Needed: the bulkhead between battery bay and fuel tank in a survey UAV. No fuel or vapour may pass. It also holds down the wing's front.

Datum: centre plane and thrust line. The fuselage's inside is 172 mm wide, from −116 to +95 mm, with 10 mm corners. These meet the bulkhead:
- floor, ±58 mm, −88 to −85
- side plates, 66 to 69 mm out, 20 mm tabs at −50, 15 and 70
- keel, two 6 mm cheeks 3 mm apart, 15 mm wide in all, −106 to −95
- floor bearers, 55 to 58 mm out, −107 to −95
- nose frames at both edges, 52 to 76 and −90 to −66
- wing-tab guide, 21.4 mm wide, 69.3 to 84.2, open on top
- 12 mm conduits at ±76, 46; an 8 mm one at −30, 60
- tank belt, 20 mm wide, at height 2, 61 mm out each side

Two 6 mm wing tabs, side by side, push up with 330 N. At launch the belt pulls aft with 165 N. Yearly need: 20.

Sealing decides the form: a closed plate with no lightening holes. Nearly every opening is filled by the piece that passes through it and bonded or sealed. The wing's tabs can't be, since they slide: the guide leaves 0.3 mm round them, about 15 mm² that vapour would pass. So a closed cap is bonded over the guide on the plate's front face. Inside it is 22.4 mm wide and 15.9 mm high, 0.5 mm clear of the guide all round, and 6 mm deep, since the tabs reach 5 mm through. It is a 6 mm ring and a 3 mm lid of birch plywood, laser-cut, bonded with epoxy and varnished inside and out. Its glue lines must still be tested for vapour. It stands 9 mm into the battery bay, from 66 to 88 mm up, and whatever is stowed there must keep clear of it. The keel's two cheeks leave a hole of 3 by 11 mm between them, but its top is 7 mm below the floor, where the belly is open to the air on both sides of the plate. It leads into neither bay and needs no plug. The belt's two slots are stopped with fuel-proof sealant.

I choose 3 mm birch plywood, laser-cut and varnished against fuel. One cut gives the outline and all the slots in true position, so this plate also lines up floor, keel and side plates during bonding. Slots have 0.1 mm a side for glue.

The weak place is the strip above the wing tab's window, about 10 mm deep and 21.6 mm long. The tabs press on its middle 12 mm with 330 N. That makes 1,290 N mm on a section modulus of 53 mm³, or about 25 MPa without the cap's help, which birch plywood bears. The belt's slots lie just inside the side plates, so its pull goes almost straight into them.

The part in CadQuery (millimetres):

```python
"""Wing former, drawn flat: x runs to the left from the centre plane, y up from the thrust line, and z forward from its rear face.

It keeps fuel and vapour from the batteries: a cap on its front face closes the tab guide. The belt's slots are stopped with fuel-proof sealant.
"""

import math
import cadquery as cq

SIDES = (1, -1)  # left, right
PLY = 3
HEAVY_PLY = 6
GLUE = 0.1
BEDDING = 0.15
NOSE_Y = 156
STERN_Y = 1810
HALF_WIDTH = ((NOSE_Y, 50, 0), (470, 90, 10), (730, 90, 20), (STERN_Y, 16, 0))
DECK = ((NOSE_Y, 68, 0), (428, 98, 14), (474, 93, 24), (690, 93, 40), (STERN_Y, 44, 0))
BELLY = ((NOSE_Y, -68, 0), (215, -92, 35), (300, -109, 50), (410, -117, 60), (590, -116, 60), (STERN_Y, 14, 0))
CORNER = 11  # the tightest that the tail cone's plywood bends
DRAFT = 1.5  # deck and belly lean away from the seam, so that each half leaves its tool
SHELL = 0.9
WING_FORMER_Y = 450
FLOOR_Z = -88
FLOOR_HALF = (58, 74)
BEARER_TENON_Z = (-107, -95)
SIDE_PLATE_X = 66
SIDE_TABS_Z = (-50, 15)
SADDLE_TAB_Z = 70
TAB = 20
WING_FORMER_NECKS = ((52, 76), (-90, -66))
KEEL_DEPTH = 20
HOOK_T = 3.04
DUCT_AT, DUCT, FUEL_DUCT_AT, FUEL_DUCT = (76, 46), (12, 11), (-30, 60), (8, 6)  # closed tubes: for the cables past the tank, and for the fuel hose past the batteries
WING_Y = 440
WING_Z = 94
WING_TAB, TAB_PLAY = (2, WING_FORMER_Y - WING_Y, 55, -10, -22), 0.3  # aft from the wing's leading edge: its tip, its neck's front and back; up from the wing's flat underside: its top and bottom
GUIDE_FLARE = 3.2
GUIDE_WALL = 1.2
CAP_PLAY, CAP_LAND = 0.5, 3  # of the cap over the tab guide: its room round the guide, and the width of its rim on the plate
TANK = (122, 250, 126)
TANK_BELT_Z = 2
STRAP_W = 20
LEAN = math.tan(math.radians(DRAFT))
FLOOR_TOP = FLOOR_Z + PLY
KEEL_HALF = HOOK_T / 2 + HEAVY_PLY
WALL_SLOPE = (HALF_WIDTH[1][1] - HALF_WIDTH[0][1]) / (HALF_WIDTH[1][0] - NOSE_Y)


def eased(rows, y):
    """The size at y on straight lines whose corners are eased."""
    slope = (rows[1][1] - rows[0][1]) / (rows[1][0] - rows[0][0])
    size = rows[0][1] + slope * (y - rows[0][0])
    for (at, here, ease), (to, there, _) in zip(rows[1:], rows[2:]):
        turn = (there - here) / (to - at) - slope
        slope += turn
        size += turn * (y - at if y > at + ease else max(y - at + ease, 0) ** 2 / (4 * ease))
    return size


def window(u0, u1, v0, v1, depth, base=0):
    """A block between these edges, from the height of its base."""
    return (
        cq.Workplane("XY", origin=((u0 + u1) / 2, (v0 + v1) / 2, base))
        .rect(abs(u1 - u0), abs(v1 - v0))
        .extrude(depth)
    )


def slot(u0, u1, v0, v1):
    """A slot for a tab between these edges, with room for the glue."""
    return window(min(u0, u1) - GLUE, max(u0, u1) + GLUE, min(v0, v1) - GLUE, max(v0, v1) + GLUE, PLY)


def holes(places, diameter):
    return cq.Workplane("XY").pushPoints(places).circle(diameter / 2).extrude(PLY)


def hull(y, inset):
    """A plate that fills the fuselage's section at y, so far inside its surface."""
    half, top, bottom = eased(HALF_WIDTH, y) - inset, eased(DECK, y) - inset, eased(BELLY, y) + inset
    shoulder, bilge = top - LEAN * half, bottom + LEAN * half
    return (
        cq.Workplane("XY")
        .polyline([(0, top), (half, shoulder), (half, bilge), (0, bottom), (-half, bilge), (-half, shoulder)])
        .close()
        .extrude(PLY)
        .edges("|Z")
        .edges("<X or >X")
        .fillet(CORNER - inset)
    )


GUIDE_HALF = HEAVY_PLY + TAB_PLAY + GUIDE_FLARE + GUIDE_WALL
GUIDE_Z = (WING_Z + WING_TAB[4] - TAB_PLAY - 2 * GUIDE_WALL, WING_Z + WING_TAB[3] + TAB_PLAY - GLUE)

# What a square-edged former may fill where the skins taper past it
front = WING_FORMER_Y - PLY
part = hull(WING_FORMER_Y, SHELL + BEDDING).intersect(hull(front, SHELL + BEDDING))

slots = [
    (-FLOOR_HALF[0], FLOOR_HALF[0], FLOOR_Z, FLOOR_TOP),
    (-KEEL_HALF, KEEL_HALF, FLOOR_Z - KEEL_DEPTH + 2, FLOOR_Z - 7),
    (-GUIDE_HALF, GUIDE_HALF, *GUIDE_Z),
]
notch_x = eased(HALF_WIDTH, front) - (SHELL + GLUE + PLY) * math.hypot(1, WALL_SLOPE)
for side in SIDES:
    # Notches for the nose frames
    for neck in WING_FORMER_NECKS:
        slots.append((side * notch_x, side * (notch_x + 2 * PLY), *neck))
    # Slots for the side plates' tabs
    for z in (*SIDE_TABS_Z, SADDLE_TAB_Z):
        slots.append((side * SIDE_PLATE_X, side * (SIDE_PLATE_X + PLY), z - TAB / 2, z + TAB / 2))
    slots.append((side * (FLOOR_HALF[0] - PLY), side * FLOOR_HALF[0], *BEARER_TENON_Z))
    # Slots for the tank's belt
    slots.append((side * TANK[0] / 2, side * (TANK[0] / 2 + 2), TANK_BELT_Z - STRAP_W / 2, TANK_BELT_Z + STRAP_W / 2))
for edges in slots:
    part = part.cut(slot(*edges))

# Holes for the cable conduits outside the side plates, and for the fuel duct
part = part.cut(holes([(side * DUCT_AT[0], DUCT_AT[1]) for side in SIDES], DUCT[0] + 2 * GLUE))
part = part.cut(holes([FUEL_DUCT_AT], FUEL_DUCT[0] + 2 * GLUE))


def cap_block(grow, deep):
    """A block on the plate's front face, larger than the tab guide by so much all round."""
    return window(-GUIDE_HALF - grow, GUIDE_HALF + grow, GUIDE_Z[0] - grow, GUIDE_Z[1] + grow, deep, base=PLY)


# The cap over the tab guide: a 6 mm ring and a 3 mm lid, bonded on; the wing's tabs reach 5 mm into it
cap = cap_block(CAP_PLAY + CAP_LAND, HEAVY_PLY + PLY).cut(cap_block(CAP_PLAY, HEAVY_PLY))

result = part.union(cap)
```
